Two pins, 184 mm apart, align the halves of a robot tool changer; a round bushing locates the first, and this bushing must locate the second only across the line of the pins, leaving it up to 0.3 mm either way along that line. The pin is 12.66 mm across up to 8 mm from the mating face and tapers to 9.4 mm at 29 mm; it arrives up to 1.5 mm off centre at every tool change and then presses sideways with up to 10.9 kN. The aluminium body offers an 18 mm bore, 16 mm deep from the face, with a counterbore 22.4 mm wide and 2.1 mm deep, a 0.3 mm chamfer between the two, a 14 mm hole that goes on through the body for the pin's end, and a 1 mm wide mark on the line of the pins; 400 bushings are needed a year.

The pin slides in at each change and then loads a short length of bore, so the bushing is 420 stainless, hardened and ground. It is turned first, and the slot is milled before hardening.

The slot is 12.7 mm wide and 13.3 mm long. Across the line of the pins that leaves 0.04 mm of play, about half of which goes when the bushing is pressed in. Along it the pin has 0.3 mm either way. A 2 mm radius at the mouth guides the tapered pin in.

The shank is 18.04 mm across, a press fit in the 18 mm bore. A head 22.2 mm wide and 2 mm thick stops it in the counterbore, 0.1 mm below the face, so it cannot hold the halves apart. The whole bushing is 15.5 mm long.

Pressed in at the wrong angle, the slot would locate in the wrong direction. A groove 1 mm wide and 0.5 mm deep across the head shows the slot's direction, and the fitter lines it up with the mark on the body.

The part in CadQuery (millimetres):

```python
"""Slotted bushing. z = 0 is the top of its head, 0.1 mm below the body's face; the line of the pins runs along x."""

import cadquery as cq

EDGE, LEAD = 0.3, 0.5  # broken edge, lead-in chamfer
PIN_BORE = 12.7
SLEEVE_HEAD_D = 22.2
SLEEVE_HEAD_T = 2
SLEEVE_D = 18
SLEEVE_PRESS = 0.04
SLEEVE_L = 15.5
BUSH_MOUTH, BUSH_SLOT, MARK_W, MARK_DEPTH = 2, 0.6, 1, 0.5
COLLAR_ROOT = 0.45

SLEEVE_R, SLEEVE_HEAD_R = (SLEEVE_D + SLEEVE_PRESS) / 2, SLEEVE_HEAD_D / 2

bushing = (
    cq.Workplane("XZ")
    .moveTo(SLEEVE_R - EDGE, -SLEEVE_L)
    .lineTo(SLEEVE_R, 2 * LEAD - SLEEVE_L)
    .lineTo(SLEEVE_R, -SLEEVE_HEAD_T - COLLAR_ROOT)
    .tangentArcPoint((SLEEVE_R + COLLAR_ROOT, -SLEEVE_HEAD_T), relative=False)
    .lineTo(SLEEVE_HEAD_R, -SLEEVE_HEAD_T)
    .lineTo(SLEEVE_HEAD_R, -EDGE)
    .lineTo(SLEEVE_HEAD_R - EDGE, 0)
    .lineTo(PIN_BORE / 2 + BUSH_MOUTH, 0)
    .tangentArcPoint((PIN_BORE / 2, -BUSH_MOUTH), relative=False)
    .lineTo(PIN_BORE / 2, -SLEEVE_L)
    .close()
    .revolve(360, (0, 0, 0), (0, 1, 0))
)

# free along the line of the pins, which the mark shows
slot = cq.Workplane("XY").slot2D(BUSH_SLOT + PIN_BORE, PIN_BORE).extrude(-SLEEVE_L)
mark = cq.Workplane("XY").box(2 * SLEEVE_HEAD_D, MARK_W, 2 * MARK_DEPTH)

result = bushing.cut(slot).cut(mark)
```
